- Guides a sliding strip that presses on an upturned spirit bottle, and carries the holder under that bottle.
- Datum: centre line of the lower of two rails behind the part; z up, x across.
- Rails at z 0 and 54, each taking a 3 mm rivet at x 0. Lugs on them leave 14.4 mm of width.
- Strip: 11.5 × 3 mm, rising 140 mm. Its lower end then stands at z 127, and at least 90 mm of it must stay guided. It pulls from 64 mm in front.
- A 1.5 mm cross pin at x −5.1, z 221 runs in a notch in the strip's edge and stops the strip at the notch's end.
- A filler bar, 7 × 3.9 mm, lies inside at the rivets and screws. The strip's lower end is forked, with a gap of 7.4 mm, and passes the bar on both sides.
- Holder: in front, on two M3 screws at z 21 and 33. It pushes up with 40 N, 64 mm in front.
- Visible, splashed with spirits. 120 a year.

A closed guide for a flat strip is a flat tube, and stock tube of 14 × 6 × 1 mm has the right bore: 12 × 4 mm around an 11.5 × 3 mm strip. It also drops between the lugs with 0.2 mm a side. Sawing and a drill jig are all it needs.

The tube is 239 mm long, from 15 mm below the lower rail to 3 mm above the stop pin. At full pull 97 mm of strip stays inside. With the pull 64 mm in front, it would jam only above a friction of 97 / (2 × 64) = 0.76.

The holder's 40 N × 64 mm is taken by the rails, 54 mm apart, as 47 N each. Between them the tube bends to about 21 MPa at the screw holes, even without the filler bar's help.

Holes of 3.1 mm for rivets and 3.4 mm for screws go through both walls, so each fastener clamps wall, bar and wall together. Polishing makes the visible faces easy to wipe clean.

CAD program (CadQuery, mm):

```python
"""Upright. It is built with z 0 at the tube's lower end, 15 below the lower rail's centre line.
The heights RAIL_Z, TUBE_Z, STOP_PIN_Z and HOLDER_SCREW_Z are from the floor under the machine, where that centre line is at 275."""

import cadquery as cq

CLEAR = {2.9: 3.2, 3: 3.4, 3.5: 3.9, 4: 4.5, 4.2: 4.6, 4.8: 5.5, 5: 5.5, 6: 6.4}
PIN_D = 1.5
RAIL_Z = (275, 329)
TUBE_W, TUBE_D, TUBE_WALL, TUBE_Z, TUBE_L, RIVET_D = 14, 6, 1, 260, 239, 3
STOP_PIN_X, STOP_PIN_Z = -5.1, TUBE_Z + TUBE_L - 3
HOLDER_SCREW_Z = (296, 308)


def upright_holes():
    return {RIVET_D + 0.1: [z - TUBE_Z for z in RAIL_Z], CLEAR[3]: [z - TUBE_Z for z in HOLDER_SCREW_Z]}


tube = (
    cq.Workplane("XY")
    .rect(TUBE_W, TUBE_D)
    .rect(TUBE_W - 2 * TUBE_WALL, TUBE_D - 2 * TUBE_WALL)
    .extrude(TUBE_L)
)
for d, heights in upright_holes().items():
    tube = (
        tube.copyWorkplane(cq.Workplane("XZ"))
        .pushPoints([(0, z) for z in heights])
        .circle(d / 2)
        .cutThruAll()
    )
tube = (
    tube.copyWorkplane(cq.Workplane("XZ"))
    .pushPoints([(STOP_PIN_X, STOP_PIN_Z - TUBE_Z)])
    .circle(PIN_D / 2)
    .cutThruAll()
)

result = tube
```
